A robot arm's base has a removable connector panel at the back. The joint between panel and base must keep out dust and splashes to IP54.

Measured from the middle of the opening:
- The panel is aluminium, 47 mm wide, 56 mm high and 3 mm thick, with 3 mm corner radii.
- The opening in the painted cast base is 38 × 44 mm with 5 mm corner radii. Cables pass through all of it.
- Four M2.5 screws at ±20.5 mm across and ±25 mm up pull the panel on.
- The seal must not show beyond the panel's edge.
- The panel comes off for service and goes back on the same seal.
- Indoor use; 100 a year.

The seal has to fill the rim between a flat panel and a painted casting, and survive being opened. I use a flat gasket of soft closed-cell EPDM sponge, which recovers after squeezing. It is self-adhesive on the panel's side, so it comes off and goes back with the panel. At 100 a year a laser cuts it from sheet with no die to pay for.

The outline is 45 × 54 mm, 1 mm inside the panel's edge, and the window follows the opening, which leaves a rim 3.5 mm wide at the sides and 5 mm at top and bottom. The corner radii are 14 mm, so the outline passes inside the screws and needs no holes for them. The rim is 2.2 mm wide at its narrowest, near the corners, and unbroken, so water that follows a screw still meets a seal.

The sheet is 1 mm thick and is squeezed to 0.5 mm. A solid 0.6 mm gasket with the panel's outline and screw holes, tightened to the same 0.5 mm, would be squeezed by only 17%, but it fails in two ways. Solid rubber keeps its volume, so its 4.5 mm sides spread to 5.4 mm and about 0.45 mm shows beyond the panel's edge. And at 60 Shore A so thin a rim takes about 8 MPa over its 945 mm², or 2 kN from each screw. That is the proof load of an M2.5 in class 8.8, and it bows the panel between the screws, where the seal goes slack.

Sponge gives way within its own cells. At half its thickness it asks about 0.1 MPa over 611 mm², or 15 N from each screw, and the 1 mm left all round keeps it out of sight. The screws could crush it flat, so I ask the panel's designer for a washer 5 mm wide and 0.5 mm thick on each screw, between panel and base, which stops the squeeze at 50%. The washers clear the sponge by just under 0.5 mm.

The part in FreeCAD (millimetres):

```python
"""Panel gasket."""

import FreeCAD as App
import Part
from FreeCAD import Vector

PANEL_W = 47
PANEL_H = 56
WINDOW = (38, 44)
GASKET_T = 1  # closed-cell sponge, unsqueezed; washers on the panel's screws stop it at 0.5
GASKET_INSET = 1  # from the panel's edge, so that it stays out of sight
GASKET_CORNER = 14  # passes inside the screws and their washers


def rounded_plate(width, height, radius):
    plate = Part.makeBox(width, height, GASKET_T, Vector(-width / 2, -height / 2, 0))
    corners = [e for e in plate.Edges if e.BoundBox.ZLength > GASKET_T / 2]
    return plate.makeFillet(radius, corners)


gasket = rounded_plate(PANEL_W - 2 * GASKET_INSET, PANEL_H - 2 * GASKET_INSET, GASKET_CORNER)
gasket = gasket.cut(rounded_plate(*WINDOW, 5))

result = gasket
Part.show(result)
```
